A sprung wheel arm lies in an open well of a robot chassis; this part closes the well from above. Datum: robot's centre on the floor; x left, y rearward, z up.
- Well: x 91.5 to 131, y −67.6 to 19.8, then x up to 114.5 as far as y 32.9. Walls 2.2 mm at the foot and 1.65 mm at the top edge, z 29.
- Bosses for 2.9 mm screws at (85, −25), (137.7, −28), (122.5, 27.5).
- Arm pivot at y −50.9, z 29: journals 27.6 mm (inner wall) and 8 mm (outer wall).
- Tyre 65 mm across, axle at y −1, z 32.5 when up.
- The arm's up-stop needs a face at z 50; it takes 49 N.
- The arm's lever, 4 mm thick at x 124, rises through the part and swings 26° rearward. Its spring pulls 5.9 N and needs an anchor at y 17.5, z 62.5.
- A microswitch, 14 x 8 x 5 mm, must sense full drop.
- A screw tower, 10.6 mm across, stands at (136.5, 9).
- 50,000 a year.

Everything the arm needs from above can be one ABS injection moulding: upper halves of the pivot bearings, both stops, spring anchor and switch seat. Their distances then come from one tool and need no setting.

The split lies at z 29, the pivot's own height, so the arm drops in from above and the hood captures it.

A flat roof with its underside at z 50 is the up-stop. Only the tyre needs more height, so a round bonnet rises over it with 2 mm of clearance. The side facing the tower is notched.

The lever passes through a slot 5.2 mm wide. The slot's rear end, at y −42.1, stops the arm at full drop. The switch lies just behind it, where the lever pushes its plunger in by about 2 mm.

The spring's post is 4 x 7 mm. With 5.9 N at 10.5 mm above the roof it sees 2 MPa. A gusset toward the front spreads the steady pull into the roof.

CAD program (CadQuery, mm):

```python
"""Left wheel hood."""

from math import asin, atan2, cos, degrees, hypot, radians, sin, tan
import cadquery as cq

WALL = 2.0
LEAD_IN = 0.3
DRAFT = 0.5  # shallow walls take twice the draft
CLEAR = 3.2
SMALL_BOSS = 5.0
SMALL_PILOT = 1.7
TOP = 78.0
CASE_SCREWS = [(56.5, -124), (136.5, 9), (105, 55)]  # the second is the tower beside the well
AXLE_Y = -1.0
TYRE_R = 32.5
WHEEL_OPENING = [(92, -38.5), (130.5, -38.5), (130.5, 19.3), (114, 19.3), (114, 32.4, 3), (92, 32.4, 3)]  # 1.5 clear of the hanging tyre
ARM, PIVOT_Z, DROP = 50.0, 29.0, 22.0
ARM_X = 113.0
CASE_DEPTH = 13.0
ARM_RISE = degrees(asin((TYRE_R - PIVOT_Z) / ARM))
ARM_SWING = ARM_RISE + degrees(asin((DROP - TYRE_R + PIVOT_Z) / ARM))
PIVOT_Y = AXLE_Y - ARM * cos(radians(ARM_RISE))
WELL_X, WELL_FRONT = (91.5, 131.0), -67.6
SLEEVE_R, STUB_R = 13.8, 4.0  # the arm's two journals
ROOF_Z, HOOD_SCREWS = 50.0, [(85, -25), (137.7, -28), (122.5, 27.5)]
LEVER, LEVER_W, LEVER_T, LEVER_ANGLE = 34.4, 7.0, 4.0, 103.0  # the spring's lever
SPRING_X, SPRING_POST_Y, EYE_D = ARM_X + CASE_DEPTH - LEVER_T / 2, 14.0, 2.5
DROP_SWITCH_Y = -34.0
SWITCH_HOLES = 8.5
SPRING_Z = PIVOT_Z + LEVER * sin(radians(LEVER_ANGLE))
POST_EYE = (SPRING_POST_Y + LEVER_W / 2, SPRING_Z)


def oblong(x0, x1, y0, y1, z):
    return cq.Workplane("XY", origin=((x0 + x1) / 2, (y0 + y1) / 2, z)).rect(x1 - x0, y1 - y0)


def rounded(x0, x1, y0, y1, z, r, corners):
    """An oblong with only the selected corners rounded."""
    sketch = cq.Sketch().rect(x1 - x0, y1 - y0).vertices(corners).fillet(r)
    return cq.Workplane("XY", origin=((x0 + x1) / 2, (y0 + y1) / 2, z)).placeSketch(sketch)


def rod(d, y, z, x0, x1):
    """A cylinder along x."""
    return cq.Workplane("YZ", origin=(x0, y, z)).circle(d / 2).extrude(x1 - x0)


def wheel_bay(by, top):
    """The narrower part of the well, which reaches behind the wheel."""
    step, rear = WHEEL_OPENING[3], WHEEL_OPENING[5][1] + 0.5
    return rounded(
        WELL_X[0] - by, step[0] + 0.5 + by, -50, rear + by, PIVOT_Z, 1 + by, ">Y"
    ).extrude(top - PIVOT_Z, taper=DRAFT)


def wheel_well(by, top):
    """The room of the left wheel and its arm."""
    (x0, x1), step = WELL_X, WHEEL_OPENING[3]
    return (
        rounded(x0 - by, x1 + by, WELL_FRONT - by, step[1] + 0.5 + by, PIVOT_Z, 1 + by, "<Y or >X")
        .extrude(top - PIVOT_Z, taper=DRAFT)
        .union(wheel_bay(by, top))
    )


def bonnet(by):
    return wheel_bay(by, TOP).intersect(rod(2 * (TYRE_R + 1.8 + by), AXLE_Y, TYRE_R, 0, 150))


def lever_stop():
    """Where the lever meets the end of its slot as the wheel hangs."""
    angle = radians(LEVER_ANGLE - ARM_SWING)
    return PIVOT_Y + (ROOF_Z + WALL - PIVOT_Z) / tan(angle) + LEVER_W / 2 / sin(angle)


def make_left_wheel_hood():
    roof = ROOF_Z + WALL
    switch = [(SPRING_X + s * SWITCH_HOLES / 2, DROP_SWITCH_Y) for s in (1, -1)]
    tower_x, tower_y = CASE_SCREWS[1]

    hood = wheel_well(2.2, roof).union(bonnet(2.2))
    for (x, y), (dx, dy) in zip(HOOD_SCREWS, [(6, 0), (-6, 0), (-5, -5)]):
        ear = (
            cq.Workplane("XY", origin=(x + dx / 2, y + dy / 2, PIVOT_Z))
            .slot2D(hypot(dx, dy) + 2 * 3.8, 2 * 3.8, degrees(atan2(dy, dx)))
            .extrude(WALL)
        )
        hood = hood.union(ear)
    hood = hood.cut(wheel_well(0.2, ROOF_Z)).cut(bonnet(0.2))

    hood = hood.cut(
        cq.Workplane("XY", origin=(0, 0, PIVOT_Z))
        .pushPoints(HOOD_SCREWS)
        .circle(CLEAR / 2)
        .extrude(roof - PIVOT_Z)
    )
    hood = hood.cut(rod(2 * SLEEVE_R + 0.3, PIVOT_Y, PIVOT_Z, 0, WELL_X[0] + 1))
    hood = hood.cut(rod(2 * STUB_R + 0.3, PIVOT_Y, PIVOT_Z, 0, WELL_X[1] + 4))
    hood = hood.cut(
        oblong(WELL_X[1] - 0.5, tower_x, tower_y - 4.6, tower_y + 4.6, PIVOT_Z)
        .extrude(roof + 1 - PIVOT_Z, taper=DRAFT)
    )
    hood = hood.cut(
        oblong(SPRING_X - 2.6, SPRING_X + 2.6, PIVOT_Y - 12.5, lever_stop(), ROOF_Z - 1)
        .extrude(WALL + 2)
    )

    bosses = (
        cq.Workplane("XY", origin=(0, 0, ROOF_Z - 3))
        .pushPoints(switch)
        .circle(SMALL_BOSS / 2)
        .extrude(3)
        .union(
            oblong(
                max(switch)[0], WELL_X[1] + 0.6,
                DROP_SWITCH_Y - SMALL_BOSS / 2, DROP_SWITCH_Y + SMALL_BOSS / 2,
                ROOF_Z - 3,
            ).extrude(3)
        )
    )
    hood = (
        hood.union(bosses)
        .copyWorkplane(cq.Workplane("XY", origin=(0, 0, roof)))
        .pushPoints(switch)
        .cskHole(SMALL_PILOT, SMALL_PILOT + 2 * LEAD_IN, 90)
    )

    post = (
        oblong(SPRING_X - 2, SPRING_X + 2, SPRING_POST_Y, SPRING_POST_Y + LEVER_W, roof)
        .extrude(SPRING_Z + LEVER_W / 2 - roof, taper=2 * DRAFT)
        .cut(rod(EYE_D, *POST_EYE, SPRING_X - 3, SPRING_X + 3))
    )
    # braces the spring's post
    gusset = (
        cq.Workplane("YZ")
        .polyline([
            (SPRING_POST_Y + 1, roof - 0.5),
            (SPRING_POST_Y + 1, SPRING_Z - 4.5),
            (SPRING_POST_Y - 8, SPRING_Z - 4.5),
            (SPRING_POST_Y - 36, roof - 0.5),
        ])
        .close()
        .extrude(150)
    )
    brace = (
        oblong(SPRING_X - 1, SPRING_X + 1, SPRING_POST_Y - 40, SPRING_POST_Y + 2, roof - 1)
        .extrude(SPRING_Z - roof + 1, taper=2 * DRAFT)
        .intersect(gusset)
    )
    return hood.union(post).union(brace)


result = make_left_wheel_hood()
```
